Design the cover for an upright servo motor on a handling arm's turret. The arm works in a welding cell, so expect spatter, grinding dust and the odd knock.

Put the origin on the motor's axis at the deck, z up. The motor is 130 mm square and 247 mm high; its top 32 mm is a round cap, 104 mm in diameter. Its socket points to −y, reaches 80 mm from the axis and lies at z = 175. Its plug is fitted after the cover is on, and the lead is 14 mm thick.

The machined seat on the deck runs from x = −74 to 74 and from y = −118 to 94. Two M5 threads are at x = 0, y = 84 and y = −108. The cover comes down from above and must lift off for a motor change. Yearly need: 12.

The seat is only 18 mm wider than the motor, so the walls must be thin and the fixing can't go at the sides. I make a plain box, 146 × 176 mm and 252 mm high, with 3.5 mm walls. That leaves 4.5 mm beside the motor and 1.5 mm above it.

The box sits 12 mm toward −y. This gives the socket about 16 mm to the wall, and keeps 7.5 mm on the opposite side. Two ears, 5 mm thick, stand outside the end walls over the threads, where a key reaches them directly.

A 60 mm port at the socket's height lets the plug be pushed on from outside. A split grommet closes it afterwards.

With 12 a year, a mould is out of the question. Powder-printed PA12, painted, gives walls, ears and 20 mm rounded edges in one piece.

The part in build123d (millimetres):

```python
"""Waist hood."""

import math
from collections import namedtuple
from types import SimpleNamespace as Sizes
from build123d import *

Servo = namedtuple("Servo", "name side pilot nose pcd screw flange shaft reach stator brake cap socket watts torque rpm grams")
SERVO_130L = Servo("Servo 3 kW", 130, 110, 5, 145, 8, 12, 24, 45, 175, 40, 32, 16, 3000, 12, 4500, 13500)
SERVO_174 = Servo("Servo 4500 W", 174, 114, 5, 200, 12, 18, 35, 55, 150, 50, 50, 16, 4500, 22, 4500, 24000)


def ring(count, pcd, start=0.0):
    return spread([start + 360 * k / count for k in range(count)], pcd)


def spread(angles, pcd):
    return [(pcd / 2 * math.cos(math.radians(a)), pcd / 2 * math.sin(math.radians(a))) for a in angles]


Reducer = namedtuple("Reducer", "name model ratio torque d pilot back flange out_z out_d bore case_m case_holes out_m out_holes pin pin_angle wall grams tapped through peak",
                     defaults=(False, False, 0))  # pin: the dowels that clock case and output; peak: where it is not 2.5 times the torque
RV125 = Reducer("Reducer 125", "cycloidal reducer RV-125N", 145, 1225, 221, 186, 28, 24, 52, 160, 50, 10, ring(8, 204, 22.5), 12, ring(8, 125), 8, 22.5, 60, 13900)
RV380 = Reducer("Reducer 380", "cycloidal reducer RV-380N", 139, 3724, 295, 252, 45, 35, 82, 222, 50, 12, ring(12, 274, 15), 16, ring(8, 170), 8, 22.5, 80, 44000)
RV200C = Reducer("Hollow reducer 200", "hollow cycloidal reducer RV-200C", 34.86, 1960, 347, 280, 20, 40, 68, 260, 96, 12, ring(8, 316, 22.5), 16, ring(8, 205), 8, 22.5, 72, 48000)
HANDLER = Sizes(
    name="Handler", side=1, at=1100, pose=(13, 0, 16, 0, 0, 0), payload=50,
    reach=150, shoulder_z=565, upper=870, offset=170, fore=1016, flange=175,
    ranges=((-180, 180), (-90, 135), (-280, 160), (-360, 360), (-125, 125), (-360, 360)), speeds=(175, 175, 175, 250, 250, 355),
    foot=420, box=58, foot_t=32, bolts=340, bolt=20, base_r=(192, 172), base_wall=25, port_r=177, deck_z=265, deck_r=205, waist=RV200C, waist_servo=SERVO_130L, waist_motor=205,
    shoulder=RV380, shoulder_servo=SERVO_174, shoulder_clock=-90, shoulder_y=5, elbow=RV125, elbow_servo=SERVO_130L, elbow_y=58,
    pedestal=[(285, 44, 190, -105, 50, 3, 0), (345, 42, 228, -105, 50, 3, 0), (420, 44, 272, -80, 12, 3.5, 0), (500, 40, 290, -70, 4, 4, 0), (580, 40, 285, -68, 3, 4, 0)],
    pedestal_room=[(12, 341, 388, -14, 76, 3.5, 0), (208, 326, 388, -16, 78, 3.5, 0)],
    arm=[(-138, -138, 138, 98, 232, 4, 172), (10, -138, 138, 98, 232, 4, 172), (200, -98, 98, 106, 238, 4, 172), (400, -82, 82, 114, 240, 4, 172),
         (660, -76, 76, 118, 240, 4, 172), (770, -88, 88, 118, 238, 4, 172), (860, -100, 100, 118, 236, 4, 172), (970, -100, 100, 118, 236, 4, 172)],
    arm_wall=20, arm_room=(116, 782), arm_slots=((250, 1, 236), (585, -1, 120)), motor_lead=22, harness=26,
    lobes=[(-109, 164, -178), (-10, 166, 236)], eyes=[(20, -186), (-120, 145), (120, 142)], nipples=[(-12, 76), (-40, 60)], block_at=(-108, 86, 0), master=(-186, 42))
AXIS_LEAD = 14
WAIST_HOOD, WAIST_HOOD_Y, HOOD_WALL, HOOD_FLOOR, HOOD_R = (146, 176, 252), -12, 3.5, 5, 20
X = Vector(1, 0, 0)
Y = Vector(0, 1, 0)
UP = (Align.CENTER, Align.CENTER, Align.MIN)
PITCH = {3: 0.5, 4: 0.7, 5: 0.8, 6: 1, 8: 1.25, 10: 1.5, 12: 1.75, 16: 2, 20: 2.5}
CLEAR = {3: 3.4, 4: 4.5, 5: 5.5, 6: 6.6, 8: 9, 10: 11, 12: 13.5, 16: 17.5, 20: 22}
Facing = namedtuple("Facing", "at w h rise core boss", defaults=(None, 8, 0, 0))  # an open face, round if h is None; it may keep a boss
Pocket = namedtuple("Pocket", "at w h r rise")  # its floor lies at the place
Bore = namedtuple("Bore", "at d depth core lead ground", defaults=(0, 0, False))  # core: the hole that is there already; lead: chamfer of a fit
Holes = namedtuple("Holes", "at spots d depth kind through", defaults=("drill", True))  # drill, blind, tap, ream, flat or rivet


def facing(origin, out, x=None):
    return Plane(origin, x_dir=x or (X if abs(Vector(out).X) < 0.9 else Y), z_dir=out).location


def lift(at, z):
    return at * Pos(0, 0, z)


def cleared(at, spots, m, depth):
    return Holes(at, spots, CLEAR[m], depth)


def machine(cuts):
    """Cuts faces, pockets, bores and holes into the part that is being built."""
    for cut in cuts:
        if isinstance(cut, (Facing, Pocket)):
            with BuildSketch(Plane(cut.at)) as outline:
                if isinstance(cut, Pocket):
                    RectangleRounded(cut.w, cut.h, cut.r)
                elif cut.h:
                    Rectangle(cut.w, cut.h)
                else:
                    Circle(cut.w / 2)
                    if cut.boss:
                        Circle(cut.boss / 2, mode=Mode.SUBTRACT)
            extrude(outline.sketch, cut.rise, dir=Plane(cut.at).z_dir, mode=Mode.SUBTRACT)
        elif isinstance(cut, Bore):
            r = cut.d / 2
            mouth = [(r, -cut.lead), (r + cut.lead, 0)] if cut.lead else [(r, 0)]
            add(cut.at * revolved([(0, 0), (0, -cut.depth), (r, -cut.depth), *mouth]), mode=Mode.SUBTRACT)
        else:
            r, deep = cut.d / 2, cut.depth + cut.through
            hole = [(0, 0), (r, 0), (r, -deep), (0, -deep)]
            if cut.kind == "tap" and not cut.through:
                core, end = r - PITCH[cut.d] / 2, deep + 2.5 * PITCH[cut.d]
                hole[3:] = [(core, -deep), (core, -end), (0, -end)]
            elif cut.kind == "blind":
                hole[3] = (0, -deep - 0.3 * cut.d)  # the drill's point
            tool = revolved(hole)
            add([cut.at * Pos(*p, 0) * tool for p in cut.spots], mode=Mode.SUBTRACT)


def revolved(profile, rounds=()):
    """A solid about z from (radius, z) points; rounds: (index of a point, fillet radius)."""
    with BuildPart() as part:
        with BuildSketch(Plane.XZ) as outline:
            Polygon(*profile, align=None)
            for k, radius in rounds:
                fillet(outline.vertices().sort_by_distance((*profile[k], 0))[0], radius)
        revolve(axis=Axis.Z)
    return part.part


def hood_ears():
    return [(0, WAIST_HOOD_Y + side * (WAIST_HOOD[1] / 2 + 8)) for side in (-1, 1)]


Port = namedtuple("Port", "at d lead")
WAIST_PORT = Port(facing((0, WAIST_HOOD_Y - WAIST_HOOD[1] / 2, HANDLER.waist_servo.stator), -Y), 60, AXIS_LEAD)


def port_hole(port):
    return Holes(lift(port.at, 1), [(0, 0)], port.d, HOOD_WALL + 1)


with BuildPart() as part:
    for wall, mode in ((0, Mode.ADD), (HOOD_WALL, Mode.SUBTRACT)):
        with BuildPart(mode=mode) as block:
            with Locations((0, WAIST_HOOD_Y)):
                Box(WAIST_HOOD[0] - 2 * wall, WAIST_HOOD[1] - 2 * wall, WAIST_HOOD[2] - wall, align=UP)
            fillet(block.edges().filter_by(lambda e: e.center().Z > 1), HOOD_R - wall)
    with Locations(*hood_ears()):
        Box(26, 17, HOOD_FLOOR, align=UP)
    machine([cleared(Pos(0, 0, HOOD_FLOOR), hood_ears(), 5, HOOD_FLOOR), port_hole(WAIST_PORT)])

result = part.part
```
